Under a bench lathe we need something to catch swarf and oil drips, 1,500 a year, held by the four M10 bolts that pass up from the bench into the lathe's feet; measured from the left front bolt, they stand at 0 and 804.5 mm to the right and at 0 and 92 mm back. Swarf and drips fall from 130 mm left of that bolt to the splash guard's end, 916 mm right of it, and from 75 mm in front to the guard's lower edge, 258 mm behind. That edge hangs only 22 mm above the bench, and the operator's hands and sleeves brush along the front all day.

The tray has to reach past every drip line yet stay under 22 mm. I make it from one sheet of 1.5 mm DC01, laser-cut, folded and powder-coated, 1,108 × 445 mm overall. Its walls stand 146 mm left, 922 mm right, 89 mm in front and 316 mm behind the datum bolt, so all the drips land inside.

The walls rise to 14 mm, 8 mm below the splash guard. A low wall on so long a sheet would be floppy and sharp, so each side turns out into a 20 mm rim and then down into a 10.5 mm lip. The lip stiffens the edge and points the raw edge at the bench, 3.5 mm above it. The rims are mitred at the corners. There the fold relief opens a notch of about 3.5 mm at the top of each corner, and a hand or sleeve would catch on a raw, square lip end beside it. So the laser rounds the corners of the lips' ends to 2 mm, and I have all cut edges deburred before coating, those of the notch too. Four 11 mm holes pass the bolts.

The corners are folded and not welded, so the tray holds swarf but not a pool of coolant. Left open, they wouldn't keep oil drips either: the fold relief leaves a hole in the floor at each corner, 1.8 mm square inside the walls, and oil that got there would run out onto the bench. So after coating I have each corner closed with a bead of oil-resistant sealant, over the hole and up the joint between the walls, and wiped flush underneath, where the tray lies on the bench.

The model, in FreeCAD:

```python
"""Chip tray. x runs to the right, y to the back and z up from the bench; the left front bolt stands at x = -54.5, y = -46."""

import math

import FreeCAD as App
import Part
from FreeCAD import Vector

SHEET = 1.5
RELIEF = 3.3  # it leaves a hole in the floor at each corner, which is sealed after coating
CLEARANCE = {3: 3.4, 4: 4.5, 5: 5.5, 6: 6.6, 8: 9, 10: 11}
HEAD_L = 137
FEET = [(-HEAD_L, 28), (698, 802)]
ANCHORS = [Vector(sum(foot) / 2, y, 0) for foot in FEET for y in (-46, 46)]  # M10 for bolts from under the bench
TRAY_X, TRAY_Y, TRAY_H, TRAY_RIM, TRAY_LIP = (-220, 888), (-155, 290), 14, 20, 10.5
LIP_CORNER = 2  # rounds the lips' ends, which hands and sleeves brush past


def outline(*points):
    """A closed outline; a third number rounds that corner, which must be square."""
    corners = [Vector(p[0], p[1], 0) for p in points]
    starts, ends, mids = [], [], []
    for i, corner in enumerate(corners):
        r = points[i][2] if len(points[i]) == 3 else 0
        back = (corners[i - 1] - corner).normalize()
        onward = (corners[(i + 1) % len(corners)] - corner).normalize()
        starts.append(corner + back * r)
        ends.append(corner + onward * r)
        mids.append(corner + (back + onward) * (r * (1 - math.sqrt(0.5))) if r else None)
    edges = []
    for i, mid in enumerate(mids):
        if mid is not None:
            edges.append(Part.Arc(starts[i], mid, ends[i]).toShape())
        edges.append(Part.LineSegment(ends[i], starts[(i + 1) % len(starts)]).toShape())
    return Part.Face(Part.Wire(edges))


def oblong(u0, u1, v0, v1, r=0):
    return outline((u0, v0, r), (u1, v0, r), (u1, v1, r), (u0, v1, r))


def along_x(face, x0, x1):
    """Extrudes a face drawn in y, z."""
    face.Placement = App.Placement(Vector(x0, 0, 0), App.Rotation(Vector(1, 1, 1), 120))
    return face.extrude(Vector(x1 - x0, 0, 0))


def along_y(face, y0, y1):
    """Extrudes a face drawn in x, z."""
    face.Placement = App.Placement(Vector(0, y0, 0), App.Rotation(Vector(1, 0, 0), 90))
    return face.extrude(Vector(0, y1 - y0, 0))


hem, floor = TRAY_H - TRAY_LIP, TRAY_RIM - SHEET + RELIEF
# The two faces of the folded sheet; the inside radius is the sheet's thickness
upper = [(0, hem), (0, TRAY_H, 2 * SHEET), (TRAY_RIM, TRAY_H, 2 * SHEET), (TRAY_RIM, SHEET, SHEET)]
under = [(SHEET, hem), (SHEET, TRAY_H - SHEET, SHEET), (TRAY_RIM - SHEET, TRAY_H - SHEET, SHEET), (TRAY_RIM - SHEET, 0, 2 * SHEET)]
mitre = [(0, RELIEF + 0.3), (RELIEF, RELIEF + 0.3), (TRAY_RIM - RELIEF, TRAY_RIM - RELIEF + 0.3), (TRAY_RIM - RELIEF, floor)]

# Each side rises, turns out as a mitred rim and hangs down as a lip
pieces = []
for lay, across, way, lap, (a, b), (c, d) in ((along_y, along_x, 1, SHEET + 0.1, TRAY_X, TRAY_Y), (along_x, along_y, -1, 0.3, TRAY_Y, TRAY_X)):
    section = [(a + u, *rest) for u, *rest in upper] + [(b - u, *rest) for u, *rest in upper[::-1]]
    section += [(b - u, *rest) for u, *rest in under] + [(a + u, *rest) for u, *rest in under[::-1]]
    end = [(a + u, v) for u, v in mitre] + [(b - u, v) for u, v in mitre[::-1]]
    plan = [(u, c + v) for u, v in end] + [(u, d - v) for u, v in end[::-1]]
    blank = outline(*(point[::way] for point in plan)).extrude(Vector(0, 0, TRAY_H))
    pieces.append(lay(outline(*section), c, d).common(blank))
    for lip, wall in ((a, a + TRAY_RIM - SHEET), (b - SHEET, b - TRAY_RIM)):
        pieces.append(across(oblong(c + lap, d - lap, hem, TRAY_H - RELIEF, LIP_CORNER), lip, lip + SHEET))
        pieces.append(lay(oblong(wall, wall + SHEET, RELIEF, TRAY_H - RELIEF), c + TRAY_RIM - SHEET + lap, d - TRAY_RIM + SHEET - lap))
tray = pieces[0].multiFuse(pieces[1:]).removeSplitter()

for anchor in ANCHORS:
    tray = tray.cut(Part.makeCylinder(CLEARANCE[10] / 2, SHEET, anchor))

result = tray
Part.show(result)
```
